A torch carriage drives itself along a 6.6 m beam by a pinion. We need the toothed track for it, nearly 6 m in all. Our gear cutter takes 1 m at a time, so six lengths will be butted end to end, and the pinion must not notice the joints.

The track sits on a ground steel pad, 12 mm thick and 70 mm deep. From the pad's front edge, guide blocks sweep back to 35.5 mm, and the pinion's upright axis is at 83 mm. The pinion is module 2, 20 teeth, 20° pressure angle, with a 26 mm face that starts 2 mm above the pad. The carriage passes 40 mm above the pad, but the nose of its reducer, 60 mm across and centred on the pinion's axis, hangs down to 33 mm above it.

Peak drive force is 1,700 N in either direction. Cutting dust settles on everything. A worn length should be replaceable alone. 240 lengths a year.

A 20-tooth pinion of module 2 has a pitch radius of 20 mm, so the pitch line lies 63 mm from the pad's edge. A 25 mm square bar with its back at 40 mm puts the teeth there and clears the guide blocks by 4.5 mm.

Each length has 159 teeth and is 999 mm long. It ends in half a tooth gap at both ends, so two butted lengths keep the pitch. Bright C45 bar needs no machining on its other faces. The pinion covers 23 mm of the bar's height, so at 1,700 N a tooth root sees about 1,700 / (23 × 2 × 0.48) = 77 MPa.

Five 6.6 mm holes pass down through the bar for M6 screws into the pad, one in the middle, and two near each end, 25 and 150 mm from it. They lie 10 mm from the back, well clear of the tooth roots. The screw heads end 25 + 6 = 31 mm above the pad, 2 mm below the reducer's nose, so they go in without washers. Any length lifts off by itself.

The outermost two hold the ends. At 1,700 N the pinion pushes the bar back with 1,700 × tan 20° = 619 N, and nothing stands behind it. An end 150 mm past its last screw would give by 619 × 150³ / (3 × 210,000 × 25 × 20.5³ / 12) = 0.18 mm, and by about 0.5 mm as the bar also turned about that screw, so the pinion would notice the joints. An end 25 mm past its last screw gives by 0.001 mm, and the bar's turning, with the next screw 125 mm further in, adds 619 × 25² × 125 / (3 × 210,000 × 25 × 20.5³ / 12) = 0.004 mm. We ask the pad's designer for an M6 thread under every hole, five to a length, 50 mm from the pad's front edge.

CAD program (CadQuery, mm):

```python
"""Cross rack. Its back, y = 0, lies 40 from the pad's front edge; z = 0 is at mid-height, 12.5 above the pad."""

import math
import cadquery as cq


def row(first, pitch, count):
    return [first + k * pitch for k in range(count)]


CLEAR = {3: 3.4, 4: 4.5, 5: 5.5, 6: 6.6, 8: 9, 10: 11, 12: 13.5, 16: 17.5}
MODULE = 2
RACK_TEETH = 159
PRESSURE = 20
TOOTH = math.pi * MODULE
RACK_S, RACK_L = 25, RACK_TEETH * TOOTH
RACK_HOLES = (25, 150, RACK_L / 2, RACK_L - 150, RACK_L - 25)  # the outermost keep the butted ends from bending back
CROSS_RACK_HOLE = 10


def rack_teeth():
    """Along x, back on y = 0, half a gap at each end."""
    slope, root = math.tan(math.radians(PRESSURE)), RACK_S - 2.25 * MODULE
    top, foot = TOOTH / 4 - MODULE * slope, TOOTH / 4 + 1.25 * MODULE * slope
    teeth = [(x + dx, y) for x in row(TOOTH / 2, TOOTH, RACK_TEETH) for dx, y in ((-foot, root), (-top, RACK_S), (top, RACK_S), (foot, root))]
    return (
        cq.Workplane("XY")
        .polyline([(0, 0), (0, root), *teeth, (RACK_L, root), (RACK_L, 0)])
        .close()
        .extrude(RACK_S / 2, both=True)
    )


result = (
    rack_teeth()
    .faces(">Z")
    .workplane(origin=(0, 0, 0))
    .pushPoints([(x, CROSS_RACK_HOLE) for x in RACK_HOLES])
    .hole(CLEAR[6])
)
```
